Background: a serving robot holds out a tray on two fixed arms. The visible arms are thin covers; this part inside each one carries the load.

Datum is the shoulder's axis, y forward and z up, in mm.
- Shoulder: a 70 mm flange with a 20 mm pilot standing out 3.5 mm, and four M6 bolts on a 24 mm radius, two of them on the line to the elbow.
- Elbow at (230, −137); the forearm runs level from there.
- Two bars across the robot carry the tray. They end against this part at (230, −137) and (370, −137), each with an M8 thread in its end.
- Covers hang on M4 studs at (115, −68) and (320, −137).
- Room inside the covers: 26 mm either side of the upper arm's line, 21 mm either side of the forearm's, and more at shoulder and elbow.
- Load: all 100 N of payload may fall on one arm at the front bar.
- 300 a year, the same part left and right.

All the interfaces lie in one upright plane, and the load acts in that plane, so a flat plate on edge does the job. It is laser-cut from 4 mm S235 and zinc-plated. With no bends and only through holes, it fits either arm.

The upper arm is 40 mm deep. Two 64 x 14 mm slots lighten it near the neutral line. The worst section is at the first slot, about 318 mm behind the front bar: 100 N x 318 mm over 1,020 mm³ gives 31 MPa, and shear across the slot adds about 10 MPa, far below the steel's yield of 235 MPa.

At the shoulder the plate widens to a 70 mm disc that matches the flange. A 20.3 mm hole sits on the pilot, so the pilot locates the arm and the four bolts clamp it. A 52 mm disc surrounds the elbow, where the rear bar bolts on. The forearm tapers from 40 to 28 mm to stay inside its slimmer cover.

The model, in build123d:

```python
"""Arm bracket. Carries the tray's bars, and the covers on two pairs of standoffs.

Drawn lying flat: the origin is on the shoulder's axis, and x runs to the elbow, 30.8 degrees below the brief's y."""

import math
from build123d import *

SHOULDER_Z = 1031
ARM_W = 18.7  # half the width at the standoffs
ELBOW_Y = 230
ELBOW_Z = 894
ELBOW_DROP = ELBOW_Z - SHOULDER_Z
UPPER_L, UPPER_ANGLE = math.hypot(ELBOW_Y, ELBOW_DROP), math.degrees(math.atan2(ELBOW_DROP, ELBOW_Y))
UPPER_ARM = [(0, 17, 38), (UPPER_L / 2, ARM_W, 34), (UPPER_L, 16, 29)]  # along the limb, half width, half height
FOREARM = [(0, 15, 30), (45, 17.5, 31), (90, ARM_W, 29), (135, 17, 24), (170, 17, 31), (205, 16, 34), (232, 13.5, 28), (255, 8.5, 14)]
BRACKET_W, BRACKET_TIP, WRIST, BRACKET_END = 40, 28, 110, 190
TRAY_Y = 300
BAR_Y = 70
STEEL_T = 4
END_PLATE_D = 70
ARM_BOLT = 24
PILOT_D = 20
CLEAR = {3: 3.4, 4: 4.5, 5: 5.5, 6: 6.6, 8: 9}
BACK, FRONT = -1, 1


def round_of(radius, start=0):
    return [(radius * math.cos(math.radians(start + 90 * k)), radius * math.sin(math.radians(start + 90 * k))) for k in range(4)]


def bores(points, d, plane=Plane.XY, depth=None):
    """Drills the piece in hand at points of a plane, right through or to a depth behind it."""
    with BuildSketch(plane) as circles:
        with Locations(*points):
            Circle(d / 2)
    extrude(circles.sketch, -(depth or 600), both=depth is None, mode=Mode.SUBTRACT)


ELBOW = Pos(UPPER_L, 0) * Rot(0, 0, -UPPER_ANGLE)  # x along the forearm
ARM_POSTS = [(UPPER_ARM[1][0], 0), tuple((ELBOW * Pos(FOREARM[2][0], 0)).position)[:2]]
BAR_PLACES = [ELBOW * Pos(TRAY_Y - ELBOW_Y + end * BAR_Y, 0) for end in (BACK, FRONT)]

root, tip = BRACKET_W / 2, BRACKET_TIP / 2
with BuildPart() as bracket:
    with BuildSketch():
        Circle(END_PLATE_D / 2)
        Rectangle(UPPER_L, BRACKET_W, align=(Align.MIN, Align.CENTER))
        with Locations(ELBOW):
            Circle(root + 6)
            Polygon((0, -root), (WRIST, -tip), (BRACKET_END, -tip), (BRACKET_END, tip), (WRIST, tip), (0, root), align=None)
        with Locations((0.32 * UPPER_L, 0), (0.7 * UPPER_L, 0)):
            SlotOverall(64, 14, mode=Mode.SUBTRACT)
    extrude(amount=STEEL_T)
    bores([(0, 0)], PILOT_D + 0.3)
    bores(round_of(ARM_BOLT), CLEAR[6])
    bores(ARM_POSTS, CLEAR[4])
    bores(BAR_PLACES, CLEAR[8])

result = bracket.part
```
